One axle drives the two middle wheels of a small solar toy rover. We need 30,000 a year.

All x are from the rover's middle, the same on both sides unless noted.
- It runs in 2.7 mm holes in plywood walls at x 14–16 and passes 2.9 mm holes in the legs at x 24.5–26.5.
- A plastic gear, 5 mm long with a 2.45 mm bore, is pressed on from the right. Its left face must stop at x 9.5 left.
- The left wall also stops the axle's float to the left, after 0.5 mm. To the right, the left wheel's inner collar meets the leg after 0.5 mm.
- A larger gear turns beside the axle at x 11.1–13.6 left, and its teeth come within 2 mm of the axis.
- Each wheel comes with two soft collars of 1.9 mm bore, pushed on by thumb from outside. The inner collar must stop at x 27, and the outer one ends at 39.6.
- Torque up to 15 N mm; 0.6 N on each wheel, centred on x 33.3.
- Indoor air, no lubricant.

Four things have to stop at set places, and steps on the axle do that without clips. It is 2.5 mm thick between x ±27 and 2 mm outside, so each wheel's inner collar stops on a step, 0.5 mm clear of the leg. A 3.4 mm collar from x 9.5 to 13.5 stops the gear on one face and leaves 0.5 mm to the wall on the other. It clears the larger gear's teeth by about 0.3 mm, so it can't be much thicker.

Strength doesn't set the sizes: 15 N mm in the thinnest section, 1.9 mm at the bottom of the end knurls, is 16 × 15 / (π × 1.9³) = 11 MPa.

Grip does set a feature. An axle that is smooth under the gear and the wheels isn't sure to pass on 15 N mm: the gear is pressed on by only 0.05 mm, which a moulded bore can stray, and the soft collars relax. So the axle has straight knurls with grooves 0.1 mm deep: 30 ridges, 2.6 mm over them, at x 4.5–9 left, under the gear, and 24 ridges, 2.1 mm over them, at x 27.5–29.3 on both sides, under the inner collars.

Even in a bore that strays to 2.5 mm, the gear's ridges bite 0.05 mm, and 15 N mm loads the acetal with 15 / 1.25 / (30 × 4.5 × 0.05) = 1.8 MPa, where it bears over 50. An inner collar has 1.3 mm of knurl inside it and settles into the grooves as it relaxes. If one wheel takes all the torque, that is 15 / 1 / (24 × 1.3 × 0.1) = 4.8 MPa, about half of what soft polyethylene yields at, and the outer collar's grip comes on top. The ridges at most double the push for an inner collar, from about 17 to 34 N. The outer collar is sliding onto the axle's end by then, so a wheel takes up to 34 + 17 = 51 N, which a firm thumb still gives.

Turning something this thin and 81 mm long is slow and wastes metal. At 30,000 a year heading dies pay, so the axle is formed from drawn stainless wire, which also stays clean without oil or plating. The knurls are rolled on afterwards. The ends stand 0.9 mm out of the outer collars and have 0.3 mm chamfers, which lead the collars on.

CAD program (CadQuery, mm):

```python
"""Drive axle. Its origin is the rover's middle, and its Z is the brief's x, with +Z to the left."""

import cadquery as cq

T = 2  # basswood ply
LEAD_IN = 0.3  # on tabs, pins and bores
SHAFT = 2  # steel shafts
HALF = 24.5  # to the outside of the sides
SHAFT_LENGTHS = {"mount": 92, "axle": 81, "wheel": 21, "gear": 32}
AXLE, AXLE_FLOAT = 2.5, 0.5  # the axle is thicker between its wheels, which stop on the two steps
AXLE_STEP_X = HALF + T + AXLE_FLOAT
BELLY = 16  # half width
AXLE_GEAR_X = 9.5
AXLE_COLLAR, AXLE_COLLAR_END = 3.4, BELLY - T - AXLE_FLOAT  # the gear stops on one face, and the other runs by the belly side
KNURL_DEPTH = 0.1
KNURLS = [  # diameter over the ridges, their number, and where the knurl starts and ends
    (2.6, 30, AXLE_GEAR_X - 5, AXLE_GEAR_X - 0.5),  # under the gear
    (2.1, 24, AXLE_STEP_X + 0.5, AXLE_STEP_X + 2.3),  # under the left wheel's inner collar
    (2.1, 24, -AXLE_STEP_X - 2.3, -AXLE_STEP_X - 0.5),  # and the right one's
]

piece = (
    cq.Workplane("XY")
    .cylinder(SHAFT_LENGTHS["axle"], SHAFT / 2)
    .edges("%CIRCLE")
    .chamfer(LEAD_IN)
    .union(cq.Workplane("XY").cylinder(2 * AXLE_STEP_X, AXLE / 2))
    .union(
        cq.Workplane("XY", origin=(0, 0, AXLE_GEAR_X))
        .circle(AXLE_COLLAR / 2)
        .extrude(AXLE_COLLAR_END - AXLE_GEAR_X)
    )
)
for over_ridges, ridges, start, end in KNURLS:
    plane = cq.Workplane("XY", origin=(0, 0, start))
    knurl = plane.circle(over_ridges / 2).extrude(end - start)
    grooves = (
        cq.Workplane("XY", origin=(0, 0, start))
        .polarArray(over_ridges / 2, 0, 360, ridges)
        .polygon(4, 2 * KNURL_DEPTH)  # its inner corner cuts the groove
        .extrude(end - start)
    )
    piece = piece.union(knurl).cut(grooves)

result = piece
```
